A sealed capacitor body of 0.07 litres is emptied through this part, which afterwards has to close it for good.

- It sits in a 4.1 mm hole, square to the sloping wall of a copper dome 0.8 mm thick.
- The pump's port takes a 4 mm tube.
- The joint to the dome goes through an 800 °C furnace, and the body is baked at 450 °C while it is pumped below 10⁻⁶ mbar.
- It must then be parted from the pump without letting in any air, and stay tight for the life of the product.
- Once closed, it may stand out of the dome by 7 mm at most, and reach inside by 1 mm. A soft cap will cover the end.
- Volume: 3,000 a year.

A valve would leak in time and wouldn't fit in 7 mm, so the tube itself becomes the seal. Soft oxygen-free copper welds to itself when it is squeezed hard enough, with no heat and no filler. I saw it from 4 mm tube with a 0.5 mm wall.

Jaws start to flatten it 2 mm above the dome and press both walls, 1.0 mm together, down to 0.3 mm. That 70% squeeze makes the cold weld and parts the tube from the pump. The bore is closed from about 4.8 mm out, and the tube ends at 6 mm with an edge 6.2 mm wide.

Inside the dome the tube is flared to 7.2 mm and 0.3 mm thick. The flare lies against the sloping wall, so the braze has a ring about 1.5 mm wide, and the tube can't be pulled out through its hole.

CAD program (CadQuery, mm):

```python
"""Exhaust tube."""

from math import atan2, cos, pi, sin, tan
import cadquery as cq

PLAY = 0.05  # half of it is left between the walls where the drawn bore ends, as the loft needs some thickness
KNEE_R = 5
UPPER_D, UPPER_H, UPPER_KNEE, UPPER_CROWN_D = 49.5, 22.5, 11.5, 36.5
UPPER_T = 0.8  # the dome's wall
EXHAUST_Z = 15.2  # height of the hole on the dome's sloping wall, from the dome's foot
EXHAUST_D, EXHAUST_WALL, FLARE_D, FLARE_T = 4, 0.5, 7.2, 0.3
PINCH_FROM, PINCH_TO, PINCH_END, PINCH_W = 2, 5.5, 6, 6.2
PINCH_T = 0.3
CONE = atan2((UPPER_D - UPPER_CROWN_D) / 2, UPPER_H - UPPER_KNEE)
EXHAUST = cq.Plane(origin=(0, (EXHAUST_Z - UPPER_KNEE) * tan(CONE) - UPPER_D / 2, EXHAUST_Z),
                   xDir=(0, sin(CONE), cos(CONE)), normal=(0, -cos(CONE), sin(CONE)))


def collar_line(depth):
    """Points of the dome's profile at a depth under its outside: foot, knee (three on its arc), crown."""
    r = UPPER_D / 2
    x, z = r - KNEE_R, UPPER_KNEE - KNEE_R * tan(CONE / 2)
    knee = [(x + (KNEE_R - depth) * cos(a), z + (KNEE_R - depth) * sin(a)) for a in (0, CONE / 2, CONE)]
    crown = (UPPER_CROWN_D / 2 - depth * cos(CONE), UPPER_H - depth * sin(CONE))
    return [(r - depth, 0), *knee, crown]


def pinched(wall, end, width, thickness):
    """A round rod, flattened from PINCH_FROM to its end."""
    radius = EXHAUST_D / 2 - wall
    foot = UPPER_T + FLARE_T / 2 + wall
    rod = cq.Workplane("XY", origin=(0, 0, -foot)).circle(radius).extrude(PINCH_FROM + foot)
    pinch = (
        cq.Workplane("XY", origin=(0, 0, PINCH_FROM))
        .circle(radius)
        .workplane(offset=end - PINCH_FROM)
        .ellipse(width / 2, thickness / 2)
        .loft()
    )
    return rod.union(pinch)


outer = collar_line(UPPER_T)
inner = collar_line(UPPER_T + FLARE_T)
lining = (
    cq.Workplane("XZ")
    .moveTo(*outer[0])
    .lineTo(*outer[1])
    .threePointArc(outer[2], outer[3])
    .lineTo(*outer[4])
    .lineTo(*inner[4])
    .lineTo(*inner[3])
    .threePointArc(inner[2], inner[1])
    .lineTo(*inner[0])
    .close()
    .revolve(360, (0, 0, 0), (0, 1, 0))
)
lining = cq.Workplane(obj=lining.val().moved(cq.Location(EXHAUST).inverse))

bore = EXHAUST_D - 2 * EXHAUST_WALL
walls_meet = PINCH_FROM + (PINCH_TO - PINCH_FROM) * bore / (EXHAUST_D - PINCH_T)

# flared against the dome's inside, for the braze
flare = cq.Workplane("XY").circle(FLARE_D / 2).extrude(-EXHAUST_D).intersect(lining)

# the cold weld
weld = (
    cq.Workplane("XY", origin=(0, 0, PINCH_TO))
    .ellipse(PINCH_W / 2, PINCH_T / 2)
    .extrude(PINCH_END - PINCH_TO)
)

result = (
    flare
    .union(pinched(0, PINCH_TO, PINCH_W, PINCH_T))
    .cut(pinched(EXHAUST_WALL, walls_meet, pi * bore / 2, PLAY / 2))
    .union(weld)
)
```
